- Carries the blow from a magnet's plunger through the fixed core to a trip lever.
- Datum: the plunger's upper face at rest, 0; all heights above it.
- The plunger, 3.9 across its flat end, pushes 3.0 up until it meets the core.
- Core, steel: a bore of 3.5 from 3.0 to 7.4, then a hole of 1.7 up to 10.3.
- A return spring, 2.6 inside and 3.2 outside, stands between this part and the bottom of that bore. It is 2.7 long when solid, and pushes with 2 to 3 N.
- The lever's face is 10.9 up at its nearest. It must not be touched at rest, and must be moved at least 2.5.
- Must not carry the magnet's field across the gap.
- Yearly: 2,000,000.

A steel pin would lead part of the field past the gap and weaken the pull on the plunger. Brass doesn't, and it heads well, so the striker is made from wire in one blow.

- **Shank:** 1.5 mm in diameter, with 0.1 mm a side in the core's hole. The hole guides it over 2.9 mm.
- **Length:** 10.8 mm, which leaves 0.1 mm to the lever at rest. Nearly all of the 3 mm stroke reaches the lever.
- **Head:** 3.2 mm across and 0.6 mm thick. It seats the whole end of the return spring and clears the 3.5 mm bore by 0.15 mm a side. At the end of the stroke the spring still has 4.4 − 0.6 = 3.8 mm, more than its solid 2.7 mm.

The striker lies loose on the plunger. The spring holds the two together and returns both, so no joint has to stand the blows.

The part in build123d (millimetres):

```python
"""Striker."""

from build123d import *

STRIKER_D, STRIKER_L, STRIKER_HEAD = 1.5, 10.8, (3.2, 0.6)


def outline(points):
    """A flat face through corners (x, y) or (x, y, radius)."""
    with BuildSketch() as sketch:
        with BuildLine():
            Polyline([p[:2] for p in points], close=True)
        make_face()
        for x, y, radius in (p for p in points if len(p) == 3):
            fillet(sketch.vertices().sort_by_distance((x, y, 0))[0], radius)
    return sketch.sketch


STRIKER = [(0, 0), (STRIKER_HEAD[0] / 2, 0), (STRIKER_HEAD[0] / 2, STRIKER_HEAD[1]), (STRIKER_D / 2, STRIKER_HEAD[1]), (STRIKER_D / 2, STRIKER_L), (0, STRIKER_L)]
profile = STRIKER

with BuildPart() as part:
    with BuildSketch(Plane.XZ):
        add(outline(profile))
    revolve(axis=Axis.Z)

result = part.part
```
